This middle section of a servo housing, 20×40 mm outside, joins a gear housing at z 27.9 to a cover at z 7.6 (lip 18.28×38.28×0.8), in dust and splashes; y counts from its centre; 3,000 a year. It holds a 13×3.5 bearing (y −9.7, top at 25.2, 570 N) above a 10 mm sensor with ears at 17.6 and M1.6 screws 12.8 apart (these also carry the board, whose electronics use the room below the sensor), bushes of 4.5 mm (y 1.3, 23.3–25.5) and 3.5 mm (y 10.3, 29.2–31.7), and a 17 mm motor (y 9.7, face at 23.2, 6 mm pilot, M1.6 screws 10 apart, 10 W for some five minutes from cold, 5 W for good) whose 3.2 mm pinion meets a 14.7 mm wheel at y 1.3, 25.5–26.4. A drum of 7.4 mm bore, with a 13.9 mm wheel at its foot (26.7–28), turns round the rear bush; M2 screws sit at (±7.7, ±17.7) above and (±7.2, ±17.2) below, a 3 mm socket surrounds the upper one at (−7.7, −17.7) and a slot 3 wide and 3.2 long, which points to it, the one opposite, and a 6.4×4.3 grommet leaves at −y, z 8.5.

The bearing and bush seats set the gear centres, so all of them open upward and are milled in one clamping. 6061-T6 is light, mills well and carries the motor's heat to the outside, where the whole case sheds 5 W; at 10 W the servo keeps warming and must rest after some five minutes; the motor bore is 17.05 mm, which leaves only 0.025 mm of air a side.

The rear bush has to stand above the motor pinion. A 6.4 mm tower carries it, with 0.5 mm to the drum all round. The tower is hollow, 3.9 mm, for the pinion, and the round nest for the 14.7 mm wheel cuts a window in its side where the two mesh.

Two 2.98 mm spigots, 1.2 high, stand round opposite upper screws and locate the gear housing without taking extra room. The sensor's bore lies directly under the bearing seat, so the two stay in line. A rebate 0.9 deep takes the cover's lip. The grommet's notch is 0.3 mm smaller than its neck, to squeeze it. Four outside grooves, 0.5 deep, save about a gram and leave 0.9 mm of wall beside the sensor's room.

The model, in build123d:

```python
"""Middle case."""

import math
from typing import NamedTuple
from build123d import *

CASE_W, CASE_L, CORNER_R = 20, 40, 2
LOWER_SEAM = 7.6
UPPER_SEAM = 27.9
SEAM_CHAMFER = 0.1
LEAD_IN, SMALL_LEAD_IN = 0.3, 0.2
GROOVE_Z, GROOVE_W, GROOVE_PITCH, GROOVE_COUNT = 11.6, 2, 4, 4
GROOVE_DEPTH = 0.5
TOP_SCREW_PITCH = (15.4, 35.4)
CASE_THREAD = 2
CASE_PITCH = 0.4
COVER_SCREW_PITCH = (14.4, 34.4)
TAP_DEPTH, TAP_DRILL_DEPTH = 5, 6.4
SMALL_THREAD = 1.6
SMALL_PITCH = 0.35
SMALL_CLEAR = 1.8
SMALL_TAP_DEPTH = 3
SMALL_DRILL_DEPTH = 3.55


class Teeth(NamedTuple):
    """Involute spur teeth; shift and addendum are in modules, and the play comes off every tooth."""

    module: float
    count: int
    shift: float
    angle: float
    play: float
    addendum: float = 1

    @property
    def pitch_r(self):
        return self.module * self.count / 2

    @property
    def tip_r(self):
        return self.pitch_r + self.module * (self.addendum + self.shift)

    @property
    def root_r(self):
        return self.pitch_r + self.module * (self.shift - 1.25)


def stage(module, counts, shift, angle, play, short_tip):
    """A pinion, whose short tip keeps a land on its teeth, and its wheel."""
    return Teeth(module, counts[0], shift, angle, play, short_tip), Teeth(module, counts[1], -shift, angle, play)


MOTOR_PINION, WHEEL_1 = stage(0.3, (8, 48), 0.5, 20, 0.03, 0.85)
PINION_2, WHEEL_3 = stage(0.4, (9, 36), 0.4, 25, 0.015, 0.9)
PINION_3, WHEEL_4 = stage(0.5, (10, 34), 0.4, 25, 0.015, 0.9)
OUTPUT_Y = -9.7
CENTRE_Y = OUTPUT_Y + WHEEL_4.pitch_r + PINION_3.pitch_r
REAR_Y = CENTRE_Y + WHEEL_3.pitch_r + PINION_2.pitch_r
MOTOR_Y = CENTRE_Y + WHEEL_1.pitch_r + MOTOR_PINION.pitch_r
CENTRE_BUSH_D = 4.5
REAR_BUSH_D = 3.5
REAR_BUSH_L = 2.5
GEAR_EDGE = 0.15
BEARING_D = 13
BEARING_W = 3.5
BEARING_SEAT_D = BEARING_D - 0.01
SPIGOT_D = 3
SPIGOT_H = 1.2
SPIGOT_PLAY = 0.02
DECK, DECK_UNDER, DECK_ROOM_R = 26.1, 23.2, 8
NEST_FLOOR, NEST_R = 25.2, 7.6  # the nest holds the first gear in line until its journal comes
TOWER_D, TOWER_TOP, TOWER_BORE, WINDOW_TOP, BUSH_PROUD = 6.4, 31.5, 3.9, 27.4, 0.2
ROOM_W, ROOM_L, ROOM_CORNER, ROOM_R = 17.2, 36.8, 5, 3  # room for the electronics
PARTITION_Y, ROOM_TOP = 0.4, 17.6
LIP_WALL = 0.8
LIP_H = 0.9
MOTOR_BORE = 17.05
MOTOR_PILOT_D = 6
MOTOR_PILOT_H = 0.8
MOTOR_SCREW_PITCH = 10
HEAD_ROOM_D = 3.2  # round the heads of the motor screws
POT_D = 10
POT_SCREW_PITCH = 12.8
PILOT_PLAY, PILOT_ROOM = 0.02, 0.2  # round and over each pilot
GROMMET_Z = 8.5
NOSE = (6.4, 4.3)
GROMMET_SQUEEZE = 0.3  # the closed case presses the grommet onto the wires, which relieves them
PINION_2_Z = TOWER_TOP + BUSH_PROUD
TOWER_BUSH_Z = PINION_2_Z - REAR_BUSH_L
DECK_SEAT_Z = DECK_UNDER - PILOT_ROOM
LOWER_BEARING_Z = NEST_FLOOR - BEARING_W
REBATE_Z = LOWER_SEAM + LIP_H
CABLE_GAP = (NOSE[0] - GROMMET_SQUEEZE, NOSE[1] - GROMMET_SQUEEZE)
UP = (Align.CENTER, Align.CENTER, Align.MIN)
DOWN = (Align.CENTER, Align.CENTER, Align.MAX)


def corners(pitch):
    return [(sx * pitch[0] / 2, sy * pitch[1] / 2) for sx, sy in ((-1, -1), (1, -1), (1, 1), (-1, 1))]


TOP_SCREWS = corners(TOP_SCREW_PITCH)
COVER_SCREWS = corners(COVER_SCREW_PITCH)
SPIGOTS = FRONT_SPIGOT, REAR_SPIGOT = TOP_SCREWS[::2]
LOWER_SEATS = [(CENTRE_Y, CENTRE_BUSH_D, NEST_FLOOR, DECK_SEAT_Z), (REAR_Y, REAR_BUSH_D, TOWER_TOP, TOWER_BUSH_Z)]  # y, diameter, mouth, floor
MOTOR_SCREWS = [(side * MOTOR_SCREW_PITCH / 2, MOTOR_Y) for side in (-1, 1)]
STANDOFFS = [(side * POT_SCREW_PITCH / 2, OUTPUT_Y) for side in (-1, 1)]


def level(z):
    return Plane.XY.offset(z)


def case_outline(inset=0):
    with BuildSketch() as outline:
        RectangleRounded(CASE_W - 2 * inset, CASE_L - 2 * inset, CORNER_R - inset)
    return outline.sketch


def gear_room(r, back=None):
    """A round-ended room, centred in the case, whose front end is concentric with the output; back ends it sooner, at that y."""
    rear = -OUTPUT_Y if back is None else back - r
    with BuildSketch() as outline:
        SlotCenterPoint((0, (OUTPUT_Y + rear) / 2), (0, rear), 2 * r)
    return outline.sketch


def room_corners(inset=0, back=None):
    """The room for the electronics, with its corners cut off for the cover screws; back ends it square at that y."""
    w, l = ROOM_W / 2 - inset, ROOM_L / 2 - inset
    cut = ROOM_CORNER - inset * (2 - math.sqrt(2))
    side = [(w - cut, -l), (w, cut - l)] + ([(w, l - cut), (w - cut, l)] if back is None else [(w, back)])
    return side + [(-x, y) for x, y in reversed(side)]


def room_outline(inset=0, back=None):
    with BuildSketch() as outline:
        Polygon(*room_corners(inset, back), align=None)
        fillet(outline.vertices(), ROOM_R - inset)
    return outline.sketch


def lip_outline(play=0):
    with BuildSketch() as outline:
        RectangleRounded(CASE_W - 2 * (LIP_WALL + play), CASE_L - 2 * (LIP_WALL + play), CORNER_R - play)
    return outline.sketch


def seat(d, depth, lead_in):
    """A flat-bottomed round seat below z = 0, with a chamfer at its mouth."""
    with BuildPart() as room:
        Cylinder(d / 2, depth, align=DOWN)
        Cone(d / 2, d / 2 + lead_in, lead_in, align=DOWN)
    return room.part


def from_below(x, y, z):
    return Location((x, y, z), (180, 0, 0))


with BuildPart() as middle:
    extrude(level(LOWER_SEAM) * case_outline(), UPPER_SEAM - LOWER_SEAM)
    chamfer(middle.edges().group_by(Axis.Z)[-1], SEAM_CHAMFER)
    for k in range(GROOVE_COUNT):
        extrude(level(GROOVE_Z + k * GROOVE_PITCH) * (case_outline(-1) - case_outline(GROOVE_DEPTH)), GROOVE_W, mode=Mode.SUBTRACT)
    # Spigots for the top case
    with Locations(*[(x, y, UPPER_SEAM) for x, y in SPIGOTS]):
        Cylinder((SPIGOT_D - SPIGOT_PLAY) / 2, SPIGOT_H, align=UP)
    chamfer(middle.edges().group_by(Axis.Z)[-1], SMALL_LEAD_IN)
    # Deck, the tower that carries the second gear over the motor pinion, and the nest that cuts its window
    extrude(level(DECK) * gear_room(DECK_ROOM_R), UPPER_SEAM - DECK, mode=Mode.SUBTRACT)
    with Locations((0, REAR_Y, DECK)):
        Cylinder(TOWER_D / 2, TOWER_TOP - DECK, align=UP)
    with Locations((0, CENTRE_Y, NEST_FLOOR), (0, OUTPUT_Y, NEST_FLOOR)):
        Cylinder(NEST_R, WINDOW_TOP - NEST_FLOOR, align=UP, mode=Mode.SUBTRACT)
    # Seats of the two bushes and the lower bearing, and the sensor's bore in line with it
    for y, d, mouth, floor in LOWER_SEATS:
        add(Location((0, y, mouth)) * seat(d, mouth - floor, GEAR_EDGE), mode=Mode.SUBTRACT)
    add(Location((0, OUTPUT_Y, NEST_FLOOR)) * seat(BEARING_SEAT_D, BEARING_W, LEAD_IN), mode=Mode.SUBTRACT)
    with Locations((0, OUTPUT_Y, ROOM_TOP)):
        Cylinder((POT_D + PILOT_PLAY) / 2, LOWER_BEARING_Z - ROOM_TOP, align=UP, mode=Mode.SUBTRACT)
    # Rebate for the cover, motor bore and room for the electronics
    extrude(level(LOWER_SEAM) * lip_outline(), LIP_H, mode=Mode.SUBTRACT)
    extrude(level(REBATE_Z) * room_outline(back=PARTITION_Y), ROOM_TOP - REBATE_Z, mode=Mode.SUBTRACT)
    add(from_below(0, MOTOR_Y, REBATE_Z) * seat(MOTOR_BORE, DECK_UNDER - REBATE_Z, LEAD_IN), mode=Mode.SUBTRACT)
    with Locations((0, MOTOR_Y, DECK_UNDER)):
        Cylinder(MOTOR_PILOT_D / 2, MOTOR_PILOT_H + PILOT_ROOM, align=UP, mode=Mode.SUBTRACT)
        Cylinder(TOWER_BORE / 2, WINDOW_TOP - DECK_UNDER, align=UP, mode=Mode.SUBTRACT)
    with Locations((0, -CASE_L / 2, GROMMET_Z)):
        Box(CABLE_GAP[0], CASE_L - ROOM_L + 2, CABLE_GAP[1], mode=Mode.SUBTRACT)
    # Screw holes
    with Locations(*[(x, y, DECK) for x, y in MOTOR_SCREWS]):
        CounterBoreHole(SMALL_CLEAR / 2, HEAD_ROOM_D / 2, DECK - NEST_FLOOR, DECK - DECK_UNDER)
    with Locations(*[(x, y, ROOM_TOP) for x, y in STANDOFFS]):
        Cylinder(SMALL_THREAD / 2, SMALL_TAP_DEPTH, align=UP, mode=Mode.SUBTRACT)
        Cylinder((SMALL_THREAD - SMALL_PITCH) / 2, SMALL_DRILL_DEPTH, align=UP, mode=Mode.SUBTRACT)
    for spots, z, way in ((TOP_SCREWS, UPPER_SEAM, DOWN), (COVER_SCREWS, REBATE_Z, UP)):
        with Locations(*[(x, y, z) for x, y in spots]):
            Cylinder(CASE_THREAD / 2, TAP_DEPTH, align=way, mode=Mode.SUBTRACT)
            Cylinder((CASE_THREAD - CASE_PITCH) / 2, TAP_DRILL_DEPTH, align=way, mode=Mode.SUBTRACT)
    with Locations(*[(x, y, UPPER_SEAM) for x, y in SPIGOTS]):
        Cylinder(CASE_THREAD / 2, SPIGOT_H, align=UP, mode=Mode.SUBTRACT)

result = middle.part
```
